- Holds 300 L of disinfectant on a mobile mist blower.
- Datum: steel floor's top z = 0; machine's centre x = 0 (right positive); floor's rear edge y = 0.
- Room ends at x = 500, y = 1,160. Strap: over at y = 1,010, down at x = 492.
- Engine hood: up to x = 99, above z = 339. Engine stand: up to x = 13, y = 22 to 654, under a plate at z = 335.
- Two small tanks, stacked, need x 296 to 496, y 767 to 1,160, from z = 331 up; their edges are rounded by 14 mm. Four M8 rods draw them against this tank from its left side, at y 860 and 1,075, z 408 and 690.
- Floor opening for draining: x 150 to 300, y 670 to 890; nothing below z = −74.
- Floor bolts: x 170 and 290, y 220 and 940.
- Filling openings: 196 and 64 mm.
- The pump's bypass comes back through a 26 mm hole in the left wall, at y = 890, z = 840.
- An 11 mm level tube stands against the rear wall at x = 462, held in four 12 mm holes, 218 mm apart from z = 110 to 764.
- Outdoors, 0 to 40 °C, driven full. 40 a year.

At 40 a year, a hollow this size with a step and a notch suits rotational moulding in HDPE, which also resists disinfectant. The body is 391 mm wide and 929 high, with a low foot reaching to x = 20 beside the engine stand. Inside 10 mm walls it holds about 345 L.

Flat walls are the difficulty. A full tank pushes each long side out with about 4.9 kN (½ × 9.81 kN/m³ × 0.93² × 1.16). Four 16 mm cross holes at z = 376 take sleeved tie rods, in seats sunk 6 mm. Where the small tanks' rods pass, four moulded tunnels join the two walls; they taper 1.5° each way from the mould's parting plane. Four upright flutes, 22 mm deep, stiffen the wall beside the hood.

A sump hangs 71 mm through the floor opening, so almost all the liquid runs to its 32 mm outlet, and it still stays above the skid's underside.

The model, in FreeCAD:

```python
"""Main tank."""

import FreeCAD as App
import Part
from FreeCAD import Vector
import math

SKID_L = 1160
TANK_X, TANK_H, TANK_WALL, TANK_R = (105, 496), 929, 10, 20
RECESS, RECESS_SLOPE = 6, 40
STEP_X, STEP_Y, STEP_H = 20, 640, 329  # the tank's low part under the hood
NOTCH_X, NOTCH_Y, NOTCH_Z = 296, 767, 331  # seat of the two small tanks
SMALL_R = 14
STRAP_Y = 1010
STRAP_W = 16
GROOVE = 4
GROOVE_R = 16
LID_AT = (320, 420)
LID_HOLE = 196
CAP_AT = (402, 165)
CAP_HOLE = 64
TIES = [(y, 376) for y in range(85, 600, 162)]
NOTCH_TIES = [(y, z) for z in (408, 690) for y in (860, 1075)]
TUNNEL_R = 28
TUNNEL_DRAFT = 1.5
TANK_PARTING = 250
TIE_SEAT = 22
TIE_SLEEVE = 16
FLUTE_YS, FLUTE_Z, FLUTE_R, FLUTE_DEEP = (166, 328, 490, 690), (410, 880), 36, 22  # stiffen the wall beside the hood
SIGHT_X = 462
SIGHT_ZS = range(110, 765, 218)
SIGHT_HOLE = 12
SIGHT_GROOVE = 4
TANK_BOLTS = [(x, y) for x in (170, 290) for y in (220, 940)]
SUMP_X, SUMP_Y, SUMP_DEEP = (168, 282), (700, 840), 71  # hangs through the skid's floor
SUMP_OUTLET, SUMP_HOLE = (205, -37), 32  # in its front wall
BYPASS_AT, OUTLET_HOLE = (890, 840), 26  # in the tank's left wall
UP = Vector(0, 0, 1)
RIGHT = Vector(1, 0, 0)
LEFT = Vector(-1, 0, 0)
FORE = Vector(0, 1, 0)


def outline(corners, u_dir, v_dir, origin=Vector(0, 0, 0), grow=0):
    """A wire from corners (u, v) or (u, v, radius); grow offsets one with all corners rounded."""
    points, turns = [origin + u_dir * c[0] + v_dir * c[1] for c in corners], []
    for k, p in enumerate(points):
        r = corners[k][2] if len(corners[k]) > 2 else 0
        if not r:
            turns.append([p])
            continue
        a = (points[k - 1] - p).normalize()
        b = (points[(k + 1) % len(points)] - p).normalize()
        half = a.getAngle(b) / 2
        middle = (a + b).normalize()
        centre = p + middle * (r / math.sin(half))
        turn = (p + a * (r / math.tan(half)), centre - middle * r, p + b * (r / math.tan(half)))
        turns.append([centre + (q - centre) * ((r + grow) / r) for q in turn])
    edges = []
    for turn, following in zip(turns, turns[1:] + turns[:1]):
        if len(turn) == 3:
            edges.append(Part.Arc(*turn).toShape())
        if (following[0] - turn[-1]).Length > 1e-6:
            edges.append(Part.LineSegment(turn[-1], following[0]).toShape())
    return Part.Wire(edges)


def holes(part, axis, a, b, d, spots):
    tools = []
    for u, v in spots:
        base = {"x": Vector(a, u, v), "y": Vector(u, a, v), "z": Vector(u, v, a)}[axis]
        tools.append(Part.makeCylinder(d / 2, b - a, base, {"x": RIGHT, "y": FORE, "z": UP}[axis]))
    return part.cut(tools)


def block(x0, x1, y0, y1, z0, z1, r=0, grow=0):
    """A box with all edges rounded by r; grow offsets it."""
    box = Part.makeBox(x1 - x0 + 2 * grow, y1 - y0 + 2 * grow, z1 - z0 + 2 * grow,
                       Vector(x0 - grow, y0 - grow, z0 - grow))
    if r + grow > 0:
        box = box.makeFillet(r + grow, box.Edges)
    return box


def turned(profile, axis, at):
    """Revolves corners (radius, position along the axis[, fillet])."""
    across, along = {"x": (FORE, RIGHT), "y": (RIGHT, FORE), "z": (LEFT, UP)}[axis]
    return Part.Face(outline(profile, across, along, at)).revolve(at, along, 360)


def strap_groove(x1, y, top, w):
    band = (y - STRAP_W / 2 - GROOVE_R - 1, y + STRAP_W / 2 + GROOVE_R + 1)
    return [block(x1 - GROOVE, x1 + 40, *band, -50, 1000, GROOVE_R, w),
            block(-50, 600, *band, top - GROOVE, top + 40, GROOVE_R, w)]


def tank_seats(face, out, spots, r, deep, slope, w):
    """Round hollows in a side wall."""
    run, floor = 1 / math.tan(math.radians(slope)), r + w * math.tan(math.radians(slope / 2))
    profile = [(0, -out * (deep + w)), (floor, -out * (deep + w), 3 + w), (floor + (deep + w + 1) * run, out), (0, out)]
    return [turned(profile, "x", Vector(face, y, z)) for y, z in spots]


def capsule(r, a, b, w):
    """Profile of a rod with round ends, grown by w."""
    return [(0, a - w), (r + w, a - w, r + w - 1), (r + w, b + w, r + w - 1), (0, b + w)]


def sharp_edges(part):
    """Edges whose two faces aren't tangent."""
    sharp = []
    for edge in part.Edges:
        faces = part.ancestorsOfType(edge, Part.Face)
        if edge.Degenerated or len(faces) != 2:
            continue
        middle = edge.valueAt(edge.getParameterByLength(edge.Length / 2))
        a, b = [face.normalAt(*face.Surface.parameter(middle)) for face in faces]
        if a.getAngle(b) > math.acos(0.99):
            sharp.append(edge)
    return sharp


def tank_body(w=0):
    x0, x1 = TANK_X
    blank = block(x0, x1, 0, SKID_L, 0, TANK_H)
    blank = blank.fuse(block(STEP_X, x0 + 50, 0, STEP_Y, 0, STEP_H)).removeSplitter()
    blank = blank.cut(block(NOTCH_X, x1, NOTCH_Y, SKID_L, NOTCH_Z, TANK_H))
    inner_corners = (Vector(x0, STEP_Y, STEP_H), Vector(NOTCH_X, NOTCH_Y, NOTCH_Z))
    hollow = [e for e in blank.Edges if e.CenterOfMass.x > x0 - 1
              and any((v.Point - c).Length < 0.01 for v in e.Vertexes for c in inner_corners)]
    blank = blank.makeFillet(SMALL_R - 2, hollow)
    blank = blank.makeFillet(TANK_R, sharp_edges(blank))

    corners = [(96, 494, 20), (337, 422, 25), (337, 694, 150), (96, 780, 20)]
    floor, rise = x1 - RECESS - w, RECESS + w + 1
    grow = w * math.tan(math.radians(RECESS_SLOPE / 2))
    window = Part.makeLoft([
        outline(corners, FORE, UP, Vector(floor, 0, 0), grow),
        outline(corners, FORE, UP, Vector(floor + rise, 0, 0), grow + rise / math.tan(math.radians(RECESS_SLOPE))),
    ], True, True)
    window = window.makeFillet(6 + w, [e for e in window.Edges if e.CenterOfMass.x < floor + 0.01])

    part = blank.Solids[0]
    if w:
        part = part.makeOffsetShape(-w, 1e-4, inter=True)
        if part.Volume < 0:
            part.reverse()
    part = part.cut(window)
    part = part.cut(tank_seats(x0, -1, TIES, TIE_SEAT, RECESS, 45, w))
    part = part.cut(tank_seats(x1, 1, TIES, TIE_SEAT, RECESS, 45, w))
    tunnel = [(TUNNEL_R + w + abs(x - TANK_PARTING) * math.tan(math.radians(TUNNEL_DRAFT)), x) for x in (x0 - 1, TANK_PARTING, NOTCH_X + 1)]
    part = part.cut([turned([(0, x0 - 1), *tunnel, (0, NOTCH_X + 1)], "x", Vector(0, y, z)) for y, z in NOTCH_TIES])
    part = part.cut(turned(capsule(12, 40, NOTCH_Y - 30, w), "y", Vector(x1 + 10, 0, NOTCH_Z)))  # waist line
    part = part.cut(block(x1 - RECESS, x1 + 60, 375, 465, -60, 98, 24, w))  # foot recess
    part = part.cut(block(405, x1 + 60, -60, RECESS, -60, 55, 24, w))  # recess in the rear corner
    part = part.makeFillet(12 - w, sharp_edges(part))
    part = part.cut([turned(capsule(FLUTE_R, *FLUTE_Z, w), "z", Vector(x0 + FLUTE_DEEP - FLUTE_R, y, 0)) for y in FLUTE_YS])
    part = part.makeFillet(12 - w, sharp_edges(part))
    part = part.fuse(block(*SUMP_X, *SUMP_Y, -SUMP_DEEP, 60, 14, -w))
    part = part.makeFillet(4 + w, sharp_edges(part))
    for groove in strap_groove(x1, STRAP_Y, TANK_H, w):
        part = part.cut(groove)
    return part.cut(block(SIGHT_X - 20, SIGHT_X + 20, -40, SIGHT_GROOVE, -50, 1000, 9, w))  # the sight tube's groove


top, left = (TANK_H - 20, TANK_H), (TANK_X[0], TANK_X[0] + 20)
part = tank_body().cut(tank_body(TANK_WALL))
part = holes(part, "z", *top, LID_HOLE, [LID_AT])
part = holes(part, "z", *top, CAP_HOLE, [CAP_AT])
part = holes(part, "x", *TANK_X, TIE_SLEEVE, TIES)
part = holes(part, "y", 0, SIGHT_GROOVE + TANK_WALL + 1, SIGHT_HOLE, [(SIGHT_X, z) for z in SIGHT_ZS])
part = holes(part, "z", 0, TANK_WALL + 1, OUTLET_HOLE, TANK_BOLTS)
part = holes(part, "x", *left, OUTLET_HOLE, [BYPASS_AT])
part = holes(part, "y", SUMP_Y[1] - TANK_WALL - 1, SUMP_Y[1], SUMP_HOLE, [SUMP_OUTLET])

result = part
Part.show(result)
```
